A pool robot drives on two of these loops, 24,000 a year, in chlorinated water, over tiles and up walls. From the rear axle, the front one lies 349 ahead and 27 lower, with no means of adjustment; the loop's inner face runs at a radius of 66.5 round a drive wheel with 31 lugs and at 39.5 round an idler with 19, whose notches are 4.2 deep, and the two wheels' flanges leave 30.3 between them. Its outside must touch the floor 73 below the rear axle and 46 below the front one, within 41 of width outside the frame, and the drive wheel gives 3 N m, or 5.9 at peak.

With fixed axles, the loop must tension itself. It is moulded in TPU of 75 Shore A as an endless ring with the axles 21 closer, so it is 42 short on 1,046, or 4 %. That should give about 67 N in each run. At peak the wheel pulls with 5.9 N m / 68 mm = 87 N, which takes 43 N from the slack run. Kept stretched, TPU loses about a third of its pull. That leaves 45 N a run, so a used loop just stays taut too. With the axles only 14 closer, a new loop would have those 45 N, but a used one 30 N: above 60 N x 68 mm = 4.1 N m its slack run would hang loose and the loop could jump a tooth. The price is the load on each axle, 134 N from a new loop instead of 90. The model shows the loop as it is moulded; on its wheels it is stretched to the full axle distance.

The band is 3.5 thick and 40 wide. Inside stand 76 teeth, 4 high and 29.5 wide, which leaves 0.4 to each flange. They carry the drive and also keep the loop on its wheels.

Outside, 76 ribs 3 high bring the contact to 73 and 46 from the axles. They lie halfway between the inner teeth. In line with them, each place would be 10.5 thick, slow to cool in the mould and stiff round the small idler.

The part in CadQuery (millimetres):

```python
"""Track. As it is moulded; with the full span, as it lies stretched on its wheels.

The front axle is drawn on -x, level with the rear one; in the robot that line falls 4.4 degrees toward the front.
z is the distance from the robot's middle plane, and the frame ends at z = 155.
"""

import math
import cadquery as cq

REAR = (152, 73)
FRONT = (-197, 46)
SPAN = math.dist(REAR, FRONT)
TRACK_IN, TRACK_OUT = 156, 196
WHEEL_IN = 157.2
WHEEL_OUT = 191.5
TREAD, BELT, TREADS = 3, 3.5, 76
COG = 4  # height of the inner teeth
STRETCH = 21  # the loop is moulded so much shorter between its axles, 4 %: 67 N a run when new and 45 N once settled, taut up to the drive's peak
REAR_R, FRONT_R = REAR[1] - TREAD - BELT, FRONT[1] - TREAD - BELT
FLANGE = 2


def polar(centre, radius, angle):
    return centre[0] + radius * math.cos(math.radians(angle)), centre[1] + radius * math.sin(math.radians(angle))


def loop(grow, z, span=SPAN):
    """The line of the track's inner face, grown outward, round both axles; the rear axle is the origin."""
    a = 90 + math.degrees(math.asin((REAR_R - FRONT_R) / span))
    rear = [polar((0, 0), REAR_R + grow, t) for t in (-a, 0, a)]
    front = [polar((-span, 0), FRONT_R + grow, t) for t in (a, 180, -a)]
    return (
        cq.Workplane("XY", origin=(0, 0, z))
        .moveTo(*rear[0])
        .threePointArc(rear[1], rear[2])
        .lineTo(*front[0])
        .threePointArc(front[1], front[2])
        .close()
    )


def track_spots(offset, span):
    """Evenly spaced places along the belt's middle, from its rear tip: each a point on the inner face with its outward direction."""
    a = 90 + math.degrees(math.asin((REAR_R - FRONT_R) / span))
    big, small = REAR_R + BELT / 2, FRONT_R + BELT / 2
    rear, run, front = big * math.radians(a), span * math.sin(math.radians(a)), small * math.radians(180 - a)
    half = rear + run + front
    for k in range(TREADS):
        s = (k + offset) * 2 * half / TREADS
        way, s = (1, s) if s <= half else (-1, 2 * half - s)
        if s < rear:
            angle = math.degrees(s / big)
            x, y = polar((0, 0), REAR_R, angle)
        elif s < rear + run:
            angle = a
            x, y = polar(polar((0, 0), REAR_R, a), s - rear, a + 90)
        else:
            angle = a + math.degrees((s - rear - run) / small)
            x, y = polar((-span, 0), FRONT_R, angle)
        yield cq.Location((x, way * y, 0), (0, 0, 1), way * angle)


def blocks(points, spots, z, height):
    """The same block at every spot."""
    profile = cq.Sketch().push(list(spots)).polygon([*points, points[0]])
    return cq.Workplane("XY", origin=(0, 0, z)).placeSketch(profile).extrude(height)


span = SPAN - STRETCH
width = TRACK_OUT - TRACK_IN

belt = loop(BELT, TRACK_IN, span).extrude(width).cut(loop(0, TRACK_IN, span).extrude(width))
treads = blocks(
    [(2, -3.6), (BELT + TREAD, -2), (BELT + TREAD, 2), (2, 3.6)],
    track_spots(0.5, span),
    TRACK_IN,
    width,
)
# inner teeth, between the flanges of the two wheels
teeth = blocks(
    [(-COG, -2.6), (1, -3.3), (1, 3.3), (-COG, 2.6)],
    track_spots(0, span),
    WHEEL_IN + FLANGE + 0.4,
    WHEEL_OUT - WHEEL_IN - 2 * (FLANGE + 0.4),
)

result = belt.union(treads).union(teeth)
```
